- Lets one hand lift and carry a plastic vial rack.
- The rack's end face is 86 wide. It has two holes, 3.9 across and 64 apart, level with each other.
- Behind the face lies a 1.6 wall, a hollow, and a second wall from 10.0 to 11.6 deep; the holes go on into that one.
- In the hollow, close behind the first wall, a push-on washer for a 4 mm shaft grips each leg. It is 9.5 across and 0.3 thick.
- A full rack weighs up to 0.5 kg, with its centre 73 behind the face.
- A gloved finger must fit between face and grip.
- Solvent drips; wiped daily.
- 1,600 a year.

Held by its grip, 18 ahead of the face, the rack loads each leg with up to 5 N x 91 mm / 2 = 228 N mm. In 4 mm wire that is 228 / 6.28 = 36 MPa, far below what 304 stands. The wire could be thinner, but 4 mm presses into the 3.9 holes and is kinder to the fingers.

Bent wire needs no tool of its own, and polished stainless wipes clean.

The legs reach 11.4 behind the face, so each is held in both walls. That takes the tilting load as a couple instead of levering on one thin wall. The rack's polypropylene creeps and the press fit slackens, so the washers behind the first wall keep the legs from pulling out. Outside, the wire runs about 4 straight out, slants inward and crosses 18 ahead of the face, which leaves 16 clear for a finger. The four 45° bends have a 7 mm radius. The ends are chamfered 0.4 to start in the holes.

The model, in CadQuery:

```python
"""Rack handle."""

import cadquery as cq

RACK_NOSE = 10
HANDLE_X = 32
HANDLE_D = 4
HANDLE_R = 7


def handle_path():
    """Corners of the rack's wire handle, from the rack's nose."""
    half = [(HANDLE_X, RACK_NOSE + 1.4), (HANDLE_X, -7), (HANDLE_X - 11, -18)]
    return half + [(-x, y) for x, y in half[::-1]]


path = cq.Wire.makePolygon([cq.Vector(x, y, 0) for x, y in handle_path()]).fillet(HANDLE_R)

result = (
    cq.Workplane("XZ", origin=(*handle_path()[0], 0))
    .circle(HANDLE_D / 2)
    .sweep(path)
    .faces(">Y")
    .edges()
    .chamfer(0.4)
)
```
